Behind the mast of a driverless forklift sit its drivers, computer and safety controller. They need a common mounting, 150 a year. Weight is welcome, since it sits behind the tipping line.

x from the mast's middle, z from the floor:
- Two cross-ties carry it, with M6 threads at x = ±270, z = 910 and 1,520. Their rear faces are flush. Between them the back cannot be reached after assembly.
- A hood encloses it: 594 mm wide inside, closed at z = 1,570.
- M5 screws of the units, by height: z = 1,050 at x = −213, −67, 12, 228; z = 1,400 at −203, −77, 12, 228; z = 1,512 at −198, 98.
- A board at x = −140, z = 1,210 stands on eight M3 posts: ±24 and ±72 across, ±44 up.
- Leads come through from the front near x = ±262, z = 1,100 to 1,340, and cable bundles near x = ±95 and ±188, z = 1,290.
- The height encoder's lead, 6 mm thick, runs down the plate's front at x = −76 and comes through at z = 1,295. A clip holds it at z = 1,345, with its screw 11 mm nearer the middle.

The units weigh about 6 kg together.

Nobody can hold a nut behind this plate, so every unit must screw into the plate itself. That sets the thickness: 6 mm of S235 gives an M5 thread seven turns. The 6 kg of units would need less, but steel of this thickness adds about 16.5 kg where weight is wanted.

The plate is flat, 584 × 655 mm, which leaves 5 mm to the hood on either side and 25 mm at its top. Four M6 screws hold it to the ties. It needs no bends, so it is laser-cut, then drilled, tapped and painted. The M3 threads' cores, 2.5 mm wide, are too narrow for a clean laser cut in 6 mm plate, so the laser only marks the tapped holes.

Two upright windows of 36 × 240 mm take the leads, and two of 140 × 50 mm the bundles. Their corners have 12 mm radii so that an edge grommet follows them. One more M5 hole, at x = −65, z = 1,345, holds a cable clip.

The part in build123d (millimetres):

```python
"""Control plate."""

from build123d import *

PLATE = 20
POST = (60, 140, 8)
POST_Y = 39
TIE_Y = POST_Y + POST[1]
OUTER_TIE_Z = (950, 1560, 2230, 2900)
HOOD = (300, 320)  # half width, rear
HOOD_Z = (345, 1565)
CONTROL_Y = TIE_Y + PLATE + 6
LEAD_WINDOW = (36, 240), (262, 1220)  # in the control plate: size and middle
LOOM_WINDOW = (140, 50), (135, 1291)
WINDOW_R = 12
LEAD_D = 6  # the height encoder's
CLIP_REACH = 8  # from a cable clip's screw to the cable
POWER_BOARD_HOLES = [(x, y) for x in (-72, -24, 24, 72) for y in (-44, 44)]
UP = (0, 0, 1)
RIGHT = (1, 0, 0)
BACK = (0, 1, 0)
FRONT = (0, -1, 0)
SIDES = (1, -1)
CUT = Mode.SUBTRACT
ON = (Align.CENTER, Align.CENTER, Align.MIN)
CLEAR = {3: 3.4, 4: 4.5, 5: 5.5, 6: 6.6, 8: 9, 10: 11, 12: 13.5, 16: 17.5}


def seat(point, axis=UP):
    """A place on a face; its z is the axis that points out of the face."""
    across = (1, 0, 0) if axis[2] or not axis[1] and not axis[0] else (-axis[1], axis[0], 0)
    return Location(Plane(point, x_dir=across, z_dir=axis))


def within(frames, places):
    return [f * p for f in frames for p in places]


def span(centre, size):
    return centre - size / 2, centre + size / 2


def outline(points, radius=0):
    """A sketch through corners (u, v), or (u, v, radius of that corner)."""
    with BuildSketch() as sketch:
        with BuildLine():
            Polyline(*[p[:2] for p in points], close=True)
        make_face()
        for p in points:
            if r := p[2] if len(p) > 2 else radius:
                fillet(sketch.vertices().sort_by_distance((*p[:2], 0))[0], r)
    return sketch.sketch


def rounded(u, v, radius=0):
    return outline([(u[0], v[0]), (u[1], v[0]), (u[1], v[1]), (u[0], v[1])], radius)


def prism(sketch, axis, reach, mode=Mode.ADD):
    """Extrudes a sketch along "x" (its u, v are y, z), "y" (x, z) or "z" (x, y) between two coordinates."""
    plane = {"x": Plane.YZ.offset(reach[0]), "y": Plane.XZ.offset(-reach[0]), "z": Plane.XY.offset(reach[0])}[axis]
    extrude(plane * sketch, amount=reach[1] - reach[0], dir={"x": RIGHT, "y": BACK, "z": UP}[axis], mode=mode)


def drill(places, d, depth, start=0):
    """Holes into the face of each seat, from start below it."""
    with Locations(*[p * Pos(0, 0, -start - depth) for p in places]):
        Cylinder(d / 2, depth, align=ON, mode=CUT)


def unit_screws(size):
    """The two screws in the ears of a boxed electrical unit."""
    return [seat((s * (size[0] / 2 + 8), 0, 4)) for s in SIDES]


LIFT_DRIVER = (200, 160, 70), [seat((120, CONTROL_Y, 1050), BACK)]
REACH_DRIVER = (130, 100, 50), [seat((-140, CONTROL_Y, 1050), BACK)]
SAFETY_CONTROLLER = (110, 100, 80), [seat((-140, CONTROL_Y, 1400), BACK)]
COMPUTER = (200, 140, 70), [seat((120, CONTROL_Y, 1400), BACK)]
RESISTOR = (280, 50, 30), [seat((-50, CONTROL_Y, 1512), BACK)]
POWER_BOARD_AT = seat((-140, CONTROL_Y + 10, 1210), BACK)
MAST_UNITS = (LIFT_DRIVER, REACH_DRIVER, SAFETY_CONTROLLER, COMPUTER, RESISTOR)
MAST_UNIT_SCREWS = [p for size, places in MAST_UNITS for p in within(places, unit_screws(size))]
BOARD_SEATS = [POWER_BOARD_AT * Pos(x, y, 0) for x, y in POWER_BOARD_HOLES]
TIE_BACK_Y = TIE_Y + PLATE
CONTROL_SCREWS = [seat((s * 270, CONTROL_Y, z - 40), BACK) for s in SIDES for z in OUTER_TIE_Z[:2]]


def clip_at(x, y, z, face, d, side=1):
    """The screw of a clip that holds an upright cable at x; side turns the clip about."""
    return seat((x + side * face[1] * (CLIP_REACH + d / 2), y, z), face) * Rot(0, 0, 90 - 90 * side)


PLATE_CLIP_AT = (-76, 1345)
PLATE_CLIP = clip_at(PLATE_CLIP_AT[0], TIE_BACK_Y, PLATE_CLIP_AT[1], FRONT, LEAD_D, -1)

t = CONTROL_Y - TIE_BACK_Y
with BuildPart() as plate:
    prism(rounded(span(0, 2 * HOOD[0] - 16), (OUTER_TIE_Z[0] - 60, HOOD_Z[1] - 20), 8), "y", (0, t))
    home = Pos(0, -TIE_BACK_Y, 0)
    for (w, h), (x, z) in (LEAD_WINDOW, LOOM_WINDOW):
        for s in SIDES:
            prism(rounded(span(s * x, w), span(z, h), WINDOW_R), "y", (0, t), CUT)
    drill(within([home], CONTROL_SCREWS), CLEAR[6], t)
    drill(within([home], MAST_UNIT_SCREWS), 5, t, 4)
    drill(within([home], BOARD_SEATS), 3, t, 10)
    drill([home * PLATE_CLIP], 5, t)

result = plate.part
```
